This standing body of an indoor servo joint, 1,500 a year, carries two 15 × 24 × 5 bearings, stator and driver board, and passes 3 N m and 280 N (along the axis, either way, 12.5 mm off it), 6.5 mm ahead of the datum, to the frame. Behind the front bearing's front face, the datum, the rear bearing starts at 11.8 mm; the stator (bore 32, flat at y = −15.5) ends at 13.55 and its leads at 15.6; a spinning ring (58 outside, 55.6 bore) ends at 16.8; the encoder's collar (33 outside) spins in the bay from 18.8 to 19.6; the 45 mm board starts at 21.9 and the rear cover at 25.3. The frame centres on 49 mm; a 42 mm circle has its four M3 screws (45°, then every 90°) and the cover's three M2 (90°, 210°, 330°), a 39.5 mm circle the board's M2 (28°, 152°, 241°, 299°); stator plugs 2.8 wide, 12.8 and 7.8 long, pass at x = −19.9 and 19.9; the 13.3 mm socket faces −y.

Both bearings and the stator must share one axis, so I turn the sleeve and both seats in one chucking, from 6061-T6 bar. The seats are 23.982 mm, 0.018 tight, and end at a shoulder from each side, which fixes the bearings' spacing. Between the shoulders the sleeve is hollowed to 28 mm.

The sleeve is 31.95 mm outside, which leaves room for adhesive in the stator's bore. A milled flat sets the stator's angle and backs the bond. A 1 mm relief at its root lets the stack seat squarely.

A lip of 55 mm reaches 0.5 mm into the spinning ring, with 0.3 mm of radial clearance, as a dust labyrinth. Behind it, a 46 mm bay leaves a 1.5 mm wall in the 49 mm neck. Four posts in the bay take the frame's M3 threads, and hollow dowels on their ends locate the cover. Slots through the 1.5 mm floor let the plugs pass, and a side opening 14.5 mm wide takes the socket.

CAD program (CadQuery, mm):

```python
"""Base."""

import math
import cadquery as cq

ROTOR_D = 58
NECK_D = 49
CAP_L = 2.8
RING_L = 20.5
RUNNING_GAP = 0.5
FLANGE_L = 3
NECK_L = 5
FLANGE_CHAMFER = 0.4
SEAM, EDGE, LEAD_IN = 0.1, 0.2, 0.3  # chamfers at seams, at free edges and at fits
LIP_D, LIP_L = 55, 1  # labyrinth inside the running gap
FLAT_Y = 23.2  # flat on neck and cover, at the socket
STATOR_BORE = 32
STATOR_FLAT = 15.5
SHEETS, SHEET_T = 43, 0.35
STACK_L = SHEETS * SHEET_T
BEARING_D = 24
BEARING_W = 5
SEAT_D = BEARING_D - 0.018  # N7, against a shoulder; the aluminium grips up to 80 C, and retaining compound holds beyond
SPACER_L = 6.8
BOSS_L = 6.5
SPIGOT_END = 5
COLLAR_HUB_L = 2
PLATE_T = 0.8
CODE_T = 1
READ_GAP = 0.4
CHIP_H = 0.9
TAB_W = 14
BULK_R, BULK_ANGLE = 19.3, 112  # the bulk capacitor, 4.3 high, hangs under the board
PLUG_X = 19.9
PLUG_PITCH = 5
PLUG_W = 2.8
PHASE_PINS = [(-PLUG_X, PLUG_PITCH * n) for n in (1, 0, -1)]
NTC_PINS = [(PLUG_X, PLUG_PITCH / 2 * n) for n in (1, -1)]
FLANGE_AT = CAP_L + RING_L + RUNNING_GAP
COVER_AT = FLANGE_AT + FLANGE_L + NECK_L
STATOR_AT = SPIGOT_END  # stack and magnets begin in one plane
SLEEVE_AT = BOSS_L  # so do sleeve and front bearing
SPACER_AT = SLEEVE_AT + BEARING_W
REAR_BEARING_AT = SPACER_AT + SPACER_L
COLLAR_AT = REAR_BEARING_AT + BEARING_W
CODE_AT = COLLAR_AT + COLLAR_HUB_L + PLATE_T
BOARD_AT = CODE_AT + CODE_T + READ_GAP + CHIP_H
GLUE_PLAY = 0.05
SLEEVE_D, SLEEVE_FLAT = STATOR_BORE - GLUE_PLAY, STATOR_FLAT - GLUE_PLAY
STACK_SEAT_D, SHOULDER_D, RELIEF_W = 34, 22.4, 1
SHOULDER_T, RECESS_D = 1.2, 28  # the sleeve is hollowed between its two shoulders
FLOOR_T, POCKET_D, POCKET_R, CODE_ROOM_D = 1.5, 46, 1.6, 34
MOUNT_PCD, MOUNT_M, MOUNT_ANGLES = 42, 3, (45, 135, 225, 315)  # rear face: 4 x M3 on PCD 42; the neck centres, its flat clocks
MOUNT_THREAD_L, MOUNT_DRILL_L = 6, 7.5  # the frame's screws reach 7.5 to 8 below the rear face of the 3 mm cover, so 4.5 to 5 into the posts
POST_D, LOBE_D = 6, 4.6
DOWEL_D, DOWEL_BORE, DOWEL_L = 5, 3.2, 1.2
WELL_W, WELL_L, WELL_DEPTH = 5.8, 9, 0.6
SCREW_M = 2
COARSE = {2: 0.4, 3: 0.5}  # pitch of each thread
COVER_ANGLES, COVER_THREAD_L, COVER_DRILL_L = (90, 210, 330), 5.8, 7
BOARD_PCD, BOARD_ANGLES = 39.5, (28, 152, 241, 299)  # two of the screws flank the socket
OPENING_W, SILL_T = TAB_W + 0.5, 1.5  # the sill closes the bay behind the flat and carries the board's tab
PLUG_WAY_W = PLUG_W + 0.2
STACK_SEAT_Z, FLANGE_Z = STATOR_AT + STACK_L - SLEEVE_AT, FLANGE_AT - SLEEVE_AT
LIP_Z, NECK_Z = FLANGE_Z - LIP_L, FLANGE_Z + FLANGE_L
FLOOR_Z, REAR_SEAT_Z = LIP_Z + FLOOR_T, REAR_BEARING_AT - SLEEVE_AT
RECESS_FROM_Z, RECESS_TO_Z = BEARING_W + SHOULDER_T, REAR_SEAT_Z - SHOULDER_T
LEDGE_Z, RIM_Z = BOARD_AT - SLEEVE_AT, COVER_AT - SLEEVE_AT


def polar(radius, angle):
    return radius * math.cos(math.radians(angle)), radius * math.sin(math.radians(angle))


POSTS = [polar(MOUNT_PCD / 2, a) for a in MOUNT_ANGLES]
COVER_SCREWS = [polar(MOUNT_PCD / 2, a) for a in COVER_ANGLES]
BOARD_SCREWS = [polar(BOARD_PCD / 2, a) for a in BOARD_ANGLES]


def half_section(*corners):
    """The sketch of a turned piece, from corners (diameter, z) or (diameter, z, chamfer)."""
    points = []
    for i, (d, z, *size) in enumerate(corners):
        corner = cq.Vector(d / 2, z)
        if size:
            for near in (corners[i - 1], corners[(i + 1) % len(corners)]):
                along = (cq.Vector(near[0] / 2, near[1]) - corner).normalized()
                points.append(corner + along * size[0])
        else:
            points.append(corner)
    return cq.Workplane("XZ").polyline([(p.x, p.y) for p in points]).close()


def as_milled(sketch, radius):
    """What a cutter of this radius can reach of an outline."""
    face = max(sketch.clean().faces().vals(), key=lambda f: f.Area())
    inset = face.outerWire().offset2D(-radius)[0]
    return cq.Sketch().face(inset.offset2D(radius)[0])


def bay_outline(ledges=False):
    """The electronics bay, round the posts and screw bosses; below the board, round its ledges and sill too."""
    bay = (
        cq.Sketch()
        .circle(POCKET_D / 2)
        .push(POSTS).circle(POST_D / 2, mode="s").reset()
        .push(COVER_SCREWS).circle(LOBE_D / 2, mode="s").reset()
    )
    if ledges:
        for angle in BOARD_ANGLES:
            bay = (
                bay.push([polar(POCKET_D / 2, angle)])
                .slot(POCKET_D - BOARD_PCD, LOBE_D, angle, mode="s")
                .reset()
            )
        bay = bay.push([(0, SILL_T - FLAT_Y - NECK_L / 2)]).rect(NECK_D, NECK_L, mode="s").reset()
    return as_milled(bay, POCKET_R)


def well():
    """The hollow in the bay's floor under the bulk capacitor."""
    return (
        cq.Workplane(origin=(BULK_R, 0, FLOOR_Z - WELL_DEPTH))
        .box(WELL_W, WELL_L, WELL_DEPTH, centered=(True, True, False))
        .edges("|Z").fillet(POCKET_R)
        .rotate((0, 0, 0), (0, 0, 1), BULK_ANGLE)
    )


base = half_section(
    (SEAT_D, 0, LEAD_IN), (SLEEVE_D, 0, LEAD_IN), (SLEEVE_D, STACK_SEAT_Z), (STACK_SEAT_D, STACK_SEAT_Z), (STACK_SEAT_D, LIP_Z),
    (LIP_D, LIP_Z, EDGE), (LIP_D, FLANGE_Z), (ROTOR_D, FLANGE_Z, EDGE), (ROTOR_D, NECK_Z, FLANGE_CHAMFER),
    (NECK_D, NECK_Z), (NECK_D, RIM_Z), (CODE_ROOM_D, RIM_Z), (CODE_ROOM_D, FLOOR_Z), (SEAT_D, FLOOR_Z, LEAD_IN),
    (SEAT_D, REAR_SEAT_Z), (SHOULDER_D, REAR_SEAT_Z), (SHOULDER_D, RECESS_TO_Z), (RECESS_D, RECESS_TO_Z),
    (RECESS_D, RECESS_FROM_Z), (SHOULDER_D, RECESS_FROM_Z), (SHOULDER_D, BEARING_W), (SEAT_D, BEARING_W),
).revolve(360, (0, 0), (0, 1))  # seats for two 6802

# relief, so that the stack seats squarely
base = base.cut(
    cq.Workplane(origin=(0, 0, STACK_SEAT_Z - RELIEF_W))
    .circle(SLEEVE_D / 2 + 1)
    .circle(SLEEVE_FLAT - SEAM)
    .extrude(RELIEF_W)
)

base = base.cut(
    cq.Workplane(origin=(0, 0, FLOOR_Z)).placeSketch(bay_outline(ledges=True)).extrude(LEDGE_Z - FLOOR_Z)
)
base = base.cut(well())
base = base.cut(
    cq.Workplane(origin=(0, 0, LEDGE_Z)).placeSketch(bay_outline()).extrude(RIM_Z - LEDGE_Z)
)

# side opening for the socket
base = base.cut(
    cq.Workplane(origin=(0, -NECK_D, LEDGE_Z))
    .box(OPENING_W, NECK_D, RIM_Z - LEDGE_Z, centered=(True, False, False))
)
base = base.cut(
    cq.Workplane(origin=(0, -FLAT_Y - NECK_L, NECK_Z))
    .box(NECK_D, NECK_L, NECK_L, centered=(True, False, False))
)

# flat that clocks the stator and takes its torque
base = base.cut(
    cq.Workplane(origin=(0, -SLEEVE_FLAT - 2, 0))
    .box(SLEEVE_D, 2, STACK_SEAT_Z, centered=(True, False, False))
)

# hollow dowels on the posts locate the cover
rim = cq.Workplane(origin=(0, 0, RIM_Z))
base = base.union(rim.pushPoints(POSTS).circle(DOWEL_D / 2).extrude(DOWEL_L))
base = base.faces(">Z").edges().chamfer(LEAD_IN)
base = base.cut(
    cq.Workplane(origin=(0, 0, RIM_Z)).pushPoints(POSTS).circle(DOWEL_BORE / 2).extrude(DOWEL_L)
)

for places, size, thread_l, drill_l in ((POSTS, MOUNT_M, MOUNT_THREAD_L, MOUNT_DRILL_L),
                                        (COVER_SCREWS, SCREW_M, COVER_THREAD_L, COVER_DRILL_L)):
    base = base.copyWorkplane(rim).pushPoints(places).cboreHole(size - COARSE[size], size, thread_l, drill_l)
base = base.copyWorkplane(rim).pushPoints(BOARD_SCREWS).hole(SCREW_M)

for pins in (PHASE_PINS, NTC_PINS):  # ways through the floor for the stator's plugs
    x, length = pins[0][0], math.dist(pins[0], pins[-1]) + PLUG_WAY_W
    base = base.cut(
        cq.Workplane(origin=(x, 0, LIP_Z)).slot2D(length, PLUG_WAY_W, 90).extrude(FLOOR_T)
    )
    mouth = cq.selectors.BoxSelector(
        (x - PLUG_WAY_W / 2 - 0.2, -length / 2 - 0.2, LIP_Z - 0.2),
        (x + PLUG_WAY_W / 2 + 0.2, length / 2 + 0.2, LIP_Z + 0.2),
        boundingbox=True,
    )
    base = base.edges(mouth).chamfer(LEAD_IN)

result = base
```
